One wrist axis of a robot is driven by a toothed belt, 20 mm wide with 8 mm HTD teeth, from a motor that peaks at 23 N m. Measured from the motor's flange face, the shaft is 24 mm thick and only 50 long, with a key 8 wide and 36 long, from 10 to 46, but the belt's centre runs at 61. The driven pulley has 32 teeth and one flange, on the side away from the motor, and must turn at three quarters of the motor's speed; the belt is slipped on from the free end after the motor is in place. 400 a year.

Three quarters of 32 gives 24 teeth, a pitch diameter of 61.1, so the belt pulls 23 / 0.0306 = 750 N at peak.

The belt runs beyond the end of the shaft, so the toothed rim has to overhang. I turn the pulley from C45 in one piece: a 42 mm hub grips the shaft from 6 to 48 mm off the motor's face, and the rim follows from 50 to 72. The hub covers the whole key. The keyway is broached right through, and the hub keeps 5.7 of steel above it. An M5 set screw at a right angle to the key stops the pulley from creeping off.

There is one flange, 68 across, on the motor's side. The free end stays open, because the belt has to go on there; the driven pulley's flange keeps the belt from running off that way. The grooves are milled, and the piece is blackened against rust.

The grooves are sized for HTD 8M: round, 5.35 wide and 3.54 deep, with their edges rounded to 0.8 mm. Plain 6 mm rounds would have sharp edges, which would cut into the roots of the belt's teeth, and rounding those by 0.8 would leave only 0.1 of rim between the grooves. A 5 mm end mill, held parallel to the axis, can follow the profile right up to the flange.

CAD program (build123d, mm):

```python
"""A4 motor pulley. The motor's flange face is at z = 270 here, and its shaft points to -z."""

import math
from typing import NamedTuple
from build123d import *

def polar(r, angle, centre=(0, 0)):
    return centre[0] + r * math.cos(math.radians(angle)), centre[1] + r * math.sin(math.radians(angle))


def ring_of(d, count, start=0, centre=(0, 0)):
    return [polar(d / 2, start + 360 * k / count, centre) for k in range(count)]


class Holes(NamedTuple):
    """Like holes along a plane's normal, from start to end. Threaded ones are tapped as far as tap."""
    plane: Plane
    spots: list
    d: float
    start: float
    end: float
    tap: float | None = None
    fine: float = 0
    reamed: bool = False

    @property
    def pitch(self):
        return self.fine or {3: 0.5, 4: 0.7, 5: 0.8, 6: 1, 8: 1.25, 10: 1.5, 12: 1.75, 16: 2}[self.d]


class Motor(NamedTuple):
    """A servomotor behind its flange face at z = 0. Stack, brake and resolver are distances behind that face."""
    square: float
    length: float
    pilot: float
    circle: float
    hole: float
    flange: float
    shaft: tuple
    tap: int
    key: tuple
    rotor: float
    bearing: tuple
    stack: tuple
    brake: tuple
    resolver: tuple
    seal: tuple = ()

    @property
    def spots(self):
        return ring_of(self.circle, 4, 45)

    @property
    def centre_tap(self):  # DIN 332
        return Holes(ACROSS, [(0, 0)], self.tap, self.shaft[1], self.shaft[1] - 3 * self.tap, self.shaft[1] - 2.25 * self.tap)

    @property
    def sockets(self):
        return [(self.square / 2 + 20, y, 48 - self.length) for y in (self.square / 6, -self.square / 6)]


class Key(NamedTuple):
    width: float
    height: float
    length: float
    sunk: float


ACROSS = Plane.XY
UPRIGHT = Plane.ZX
wrist_motor = Motor(126, 185, 110, 130, 9, 11, (24, 50), 8, Key(8, 7, 36, 4), 72, (25, 52, 15), (32, 92), (124, 152), (157, 175))
arm_rear = -250
plate_size = (468, 206, 20)
motor_face = plate_size[2] - arm_rear
belt_pitch = 8
belt_width = 20
belt_land = 0.686
motor_pulley_teeth = 24
belt_planes = (209, 235)
groove_d, groove_depth, groove_edge = 5.35, 3.54, 0.8  # HTD 8M


def turned(outline, plane=ACROSS, mode=Mode.ADD):
    """Revolves corners (r, z), or (r, z, fillet), about the plane's normal."""
    with BuildSketch(Plane(plane.origin, plane.x_dir, -plane.y_dir)) as half:
        Polygon(*[p[:2] for p in outline], align=None)
        for r, z, radius in (p for p in outline if len(p) == 3):
            fillet(half.vertices().sort_by_distance((r, z))[0], radius)
    revolve(half.sketch, Axis(plane.origin, plane.z_dir), mode=mode)


def drill(*groups):
    cutters = []
    for h in groups:
        mouth, r = h.start + math.copysign(0.5, h.start - h.end), h.d / 2
        side = [(r, h.end)] if h.tap in (None, h.end) else [(r, h.tap), (r - h.pitch / 2, h.tap), (r - h.pitch / 2, h.end)]
        with BuildPart(mode=Mode.PRIVATE) as hole:
            turned([(0, mouth), (r, mouth), *side, (0, h.end)])
        cutters += [h.plane.location * Pos(*at) * hole.part for at in h.spots]
    add(cutters, mode=Mode.SUBTRACT)


def stepped(outer, inner=(), lead=0.5):
    """The outline of a turned piece from its steps (diameter, from, to), with a lead-in chamfer on each outside corner."""
    inner = inner or [(0, outer[0][1], outer[-1][2])]
    points = [Vector(d / 2, z) for d, *ends in outer for z in ends] + [Vector(d / 2, z) for d, *ends in inner for z in ends][::-1]
    outline = []
    for before, p, after in zip(points[-1:] + points, points, points[1:] + points[:1]):
        c = min(lead, 0.4 * (p - before).length, 0.4 * (after - p).length)
        broken = p.X > 0 and (p - before).cross(after - p).Z > 0
        outline += [p + (q - p).normalized() * c for q in (before, after)] if broken else [p]
    return [(round(p.X, 3), round(p.Y, 3)) for p in outline]


def keyway_top(d, key):
    return d / 2 + key.height - key.sunk + 0.3


def keyway(d, start, end, key):
    with Locations((keyway_top(d, key) / 2, 0, (start + end) / 2)):
        Box(keyway_top(d, key), key.width, abs(end - start), mode=Mode.SUBTRACT)


class Pulley(NamedTuple):
    """A toothed pulley, with the belt's centre at z = plane."""
    teeth: int
    plane: float
    bore: float
    key: Key
    set_screw: Holes
    outline: list


def pulley_d(teeth):
    return round(teeth * belt_pitch / math.pi - 2 * belt_land, 2)


def rim_of(teeth, plane):
    return pulley_d(teeth), plane - belt_width / 2 - 1, plane + belt_width / 2 + 1


def set_screw_tap(z, hub, shaft):
    return Holes(UPRIGHT, [(z, 0)], 5, hub / 2, shaft / 2 - 1, shaft / 2 - 1)


def motor_pulley(plane):
    rim, d, end = rim_of(motor_pulley_teeth, plane), wrist_motor.shaft[0], motor_face - 6
    return Pulley(motor_pulley_teeth, plane, d, wrist_motor.key, set_screw_tap(end - 8, 42, d), stepped([rim, (68, rim[2], rim[2] + 2), (42, rim[2] + 2, end)], [(d, rim[1], end)]))


a4_motor_pulley, a5_motor_pulley = [motor_pulley(plane) for plane in belt_planes]


def groove_circle(teeth):
    return pulley_d(teeth) - 2 * groove_depth + groove_d


def belt_grooves(teeth, start, end):
    """Cuts round grooves, with rounded edges that run out 0.01 above the rim."""
    top, middle, reach = pulley_d(teeth) / 2 + 0.01, groove_circle(teeth) / 2, groove_d / 2 + groove_edge
    r = top - groove_edge
    turn = math.degrees(math.acos((r * r + middle * middle - reach * reach) / (2 * r * middle)))
    x, y = polar(r, turn)
    inward = math.degrees(math.atan2(-y, middle - x))
    left = [polar(groove_edge, a, (x, y)) for a in (turn, (turn + inward) / 2, inward)]
    right = [(u, -v) for u, v in left]
    with BuildSketch(mode=Mode.PRIVATE) as gap:
        with BuildLine():
            ThreePointArc(*left)
            ThreePointArc(left[2], (middle - groove_d / 2, 0), right[2])
            ThreePointArc(*right[::-1])
            Polyline(right[0], (top + 2, 0), left[0])
        make_face()
    with BuildSketch(Plane.XY.offset(start)) as gaps:
        with PolarLocations(0, teeth):
            add(gap.sketch)
    extrude(gaps.sketch, end - start, mode=Mode.SUBTRACT)


p = a4_motor_pulley

with BuildPart() as piece:
    turned(p.outline)
    belt_grooves(p.teeth, *rim_of(p.teeth, p.plane)[1:])
    keyway(p.bore, 100, motor_face, p.key)
    drill(p.set_screw)

result = piece.part
```
